- Holds the fixed bearings of a ball screw at the head of a lift frame.
- Datum: screw axis; underside z = 0; base below.
- Bearings: 22 mm outside, two of 7 mm, outer ring open to 18.2 mm. Pull 660 N toward the base.
- On top: cover, four M3 on a 29 mm circle, spigot 3.5 mm long under a rim 0.5 mm clear; 55 mm housing, M5 on a 31 mm square; sensor, M2.5 at (19.5, 29) and (38.5, 29).
- Back plate: face x -19.5, ledge at z 0, M5 screws at y ±28 and ±52, z 9.5; a 4 mm dowel at y 40, z 9.5 sets the plate sideways.
- Posts: (63.5, ±52), 8.96 mm spigots, M6, 270 N each.
- A bracket 44.5 mm wide rises through from x 24 outward, with a shaft at x 47.5 fitted from the front.
- Rails at y ±38 end at z 0.5; their 34 mm wide blocks come to z -0.15, x up to 4.5.
- Buffers, 10 mm, strike at (15.5, ±30).
- Guard: the host's, one M4 in each side at x 32, z 9.5.
- 300 a year.

Thickness follows from the bearing stack: a 2 mm shoulder, 14 mm of bearings and 3 mm for the cover's spigot make 19 mm. The pull toward the base lands on the shoulder, about 76 mm² of ring, so 660 N is under 9 MPa. The hole through it is 19 mm, which keeps it off the inner ring.

I mill the plate from 6061-T6 and bore the bearing seat in the set-up that finishes the back edge, so the screw stays true to the rails.

The mouth is 51 mm wide and open at the front, so bracket and shaft enter from there with 3.25 mm a side. It leaves two arms of 35.5 mm. At the bearing bore, 537 N on the posts gives 34 N m and under 10 MPa.

Pockets 3 mm deep over the rails clear their ends, and the blocks when the buffers give. The buffers meet plain plate beside the mouth.

CAD program (CadQuery, mm):

```python
"""Top plate."""

import math
import cadquery as cq


class Thread:
    def __init__(self, d, pitch, core, clear, sink):  # sink: counterbore
        self.d, self.pitch, self.core, self.clear, self.sink = d, pitch, core, clear, sink


M2_5 = Thread(2.5, 0.45, 2.05, 2.9, 5)
M3 = Thread(3, 0.5, 2.5, 3.4, 6.5)
M4 = Thread(4, 0.7, 3.3, 4.5, 8)
M5 = Thread(5, 0.8, 4.2, 5.5, 10)
M6 = Thread(6, 1, 5, 6.6, 11)
DRILL_POINT = 140
CHIP_ROOM = 3  # pitches of core hole under a blind thread
MOUTH = 0.4  # chamfer of tapped and reamed holes
LEAD_IN = 0.5  # chamfer of bores and pilots
DOWEL_DRILL = 3.8
DOWEL_PRESS = 3.98
DOWEL_REAM_DEPTH, DOWEL_DRILL_DEPTH = 8, 9.5
RAIL_X = -19.5
FRAME_W = 122
HEAD_SCREW_Y = (-52, -28, 28, 52)
HEAD_THREAD = 14
HEAD_DOWEL_Y = 40
TOP_GUARD_X = 32
GUARD_THREAD = 12
TOP_X1, TOP_T, TOP_CHAMFER, HEEL_CHAMFER = 75.5, 19, 1.5, 0.6
THROAT_X, THROAT_W, THROAT_R = 21.5, 51, 6.5  # where the bracket rises through the top plate
CAP_POCKET_X1, CAP_POCKET_W, CAP_POCKET_DEPTH, CAP_POCKET_R = 6, 39, 3, 3.5  # depth and corners
CAP_POCKET_Y = 39
POST_X = 63.5
POST_Y = 52
POST_SEAT_D = 9
POST_SEAT_DEPTH = 3
POST_CHAMFER = 0.3
POST_SINK = 6.5
BEARING_D = 22
SHOULDER_D, SHOULDER_T = 19, 2
COVER_PCD = 29
COVER_THREAD = 9
HOUSING_BOLTS = 31  # square pattern
FLAG_X = 29
SENSOR_Y = 29  # the flag, a rib on the bracket's side, reaches 1 mm past the sensor's beam
SENSOR_HOLES = 19
SENSOR_THREAD = 8.5
SIDES = (-1, 1)
POSTS = [(POST_X, side * POST_Y) for side in SIDES]
SENSOR_SCREWS = [(FLAG_X + side * SENSOR_HOLES / 2, SENSOR_Y) for side in SIDES]
HOUSING_SCREWS = [(i * HOUSING_BOLTS / 2, j * HOUSING_BOLTS / 2) for i in SIDES for j in SIDES]


def on_circle(pcd, angles):
    return [(pcd / 2 * math.cos(math.radians(a)), pcd / 2 * math.sin(math.radians(a))) for a in angles]


COVER_SCREWS = on_circle(COVER_PCD, range(0, 360, 90))
UP = cq.Workplane("XY", origin=(0, 0, TOP_T))  # the way that a face looks
DOWN = cq.Workplane(cq.Plane((0, 0, 0), (1, 0, 0), (0, 0, -1)))
BACK = cq.Workplane(cq.Plane((RAIL_X, 0, TOP_T / 2), (0, 1, 0), (-1, 0, 0)))
SIDE = {
    side: cq.Workplane(cq.Plane((TOP_GUARD_X, side * FRAME_W / 2, TOP_T / 2), (1, 0, 0), (0, side, 0)))
    for side in SIDES
}


def drilled(d, depth, drill, drill_depth):
    """A cutter for a blind hole: drilled, then opened to d, with a chamfered mouth."""
    tip = drill / 2 / math.tan(math.radians(DRILL_POINT / 2))
    tool = (
        cq.Workplane("XZ")
        .polyline([
            (0, 0),
            (d / 2 + MOUTH, 0),
            (d / 2, -MOUTH),
            (d / 2, -depth),
            (drill / 2, -depth),
            (drill / 2, -drill_depth),
            (0, -drill_depth - tip),
        ])
        .close()
        .revolve(360, (0, 0, 0), (0, 1, 0))
        .val()
    )
    return lambda loc: tool.moved(loc)


def tapped(thread, depth):
    return drilled(thread.d, depth, thread.core, depth + CHIP_ROOM * thread.pitch)


def dowel_hole(d):
    return drilled(d, DOWEL_REAM_DEPTH, DOWEL_DRILL, DOWEL_DRILL_DEPTH)


throat = (
    cq.Workplane("XY", origin=(THROAT_X, 0, 0))
    .box(TOP_X1 + THROAT_R - THROAT_X, THROAT_W, TOP_T, centered=(False, True, False))
    .edges("|Z and <X")
    .fillet(THROAT_R)
)
plate = (
    cq.Workplane("XY", origin=(RAIL_X, 0, 0))
    .box(TOP_X1 - RAIL_X, FRAME_W, TOP_T, centered=(False, True, False))
    .cut(throat)
    .edges("|Z")
    .edges(">X")
    .chamfer(TOP_CHAMFER)
    .faces("<Z or >Z")
    .edges("not <X")
    .chamfer(TOP_CHAMFER)
)

# the heel clears the rebate's corner
heel = (
    cq.Workplane("XZ")
    .polyline([(RAIL_X, 0), (RAIL_X + HEEL_CHAMFER, 0), (RAIL_X, HEEL_CHAMFER)])
    .close()
    .extrude(FRAME_W / 2, both=True)
)
plate = plate.cut(heel)

# room for the blocks' end caps
cap_pockets = (
    cq.Workplane("XY")
    .pushPoints([(RAIL_X - CAP_POCKET_R, y) for y in (-CAP_POCKET_Y, CAP_POCKET_Y)])
    .box(
        CAP_POCKET_X1 - RAIL_X + CAP_POCKET_R,
        CAP_POCKET_W,
        CAP_POCKET_DEPTH,
        centered=(False, True, False),
    )
    .edges("|Z")
    .edges(">X")
    .fillet(CAP_POCKET_R)
)
plate = plate.cut(cap_pockets)

# seat of the 708 bearings, 22 H7
plate = (
    plate.copyWorkplane(UP)
    .pushPoints([(0, 0)])
    .cskHole(BEARING_D, BEARING_D + 2 * LEAD_IN, 90, TOP_T - SHOULDER_T)
    .pushPoints([(0, 0)])
    .hole(SHOULDER_D)
)

plate = (
    plate.copyWorkplane(UP)
    .pushPoints(COVER_SCREWS)
    .cutEach(tapped(M3, COVER_THREAD), True)
    .pushPoints(HOUSING_SCREWS)
    .cskHole(M5.d, M5.d + 2 * MOUTH, 90)
    .pushPoints(SENSOR_SCREWS)
    .cutEach(tapped(M2_5, SENSOR_THREAD), True)
    .pushPoints(POSTS)
    .cboreHole(M6.clear, M6.sink, POST_SINK)
)
plate = (
    plate.copyWorkplane(DOWN)
    .pushPoints(HOUSING_SCREWS)
    .cskHole(M5.d, M5.d + 2 * MOUTH, 90)
    .pushPoints(POSTS)
    .cskHole(POST_SEAT_D, POST_SEAT_D + 2 * POST_CHAMFER, 90, POST_SEAT_DEPTH)
)
plate = (
    plate.copyWorkplane(BACK)
    .pushPoints([(y, 0) for y in HEAD_SCREW_Y])
    .cutEach(tapped(M5, HEAD_THREAD), True)
    .pushPoints([(HEAD_DOWEL_Y, 0)])
    .cutEach(dowel_hole(DOWEL_PRESS), True)
)
for side in SIDES:
    plate = plate.copyWorkplane(SIDE[side]).pushPoints([(0, 0)]).cutEach(tapped(M4, GUARD_THREAD), True)

result = plate
```
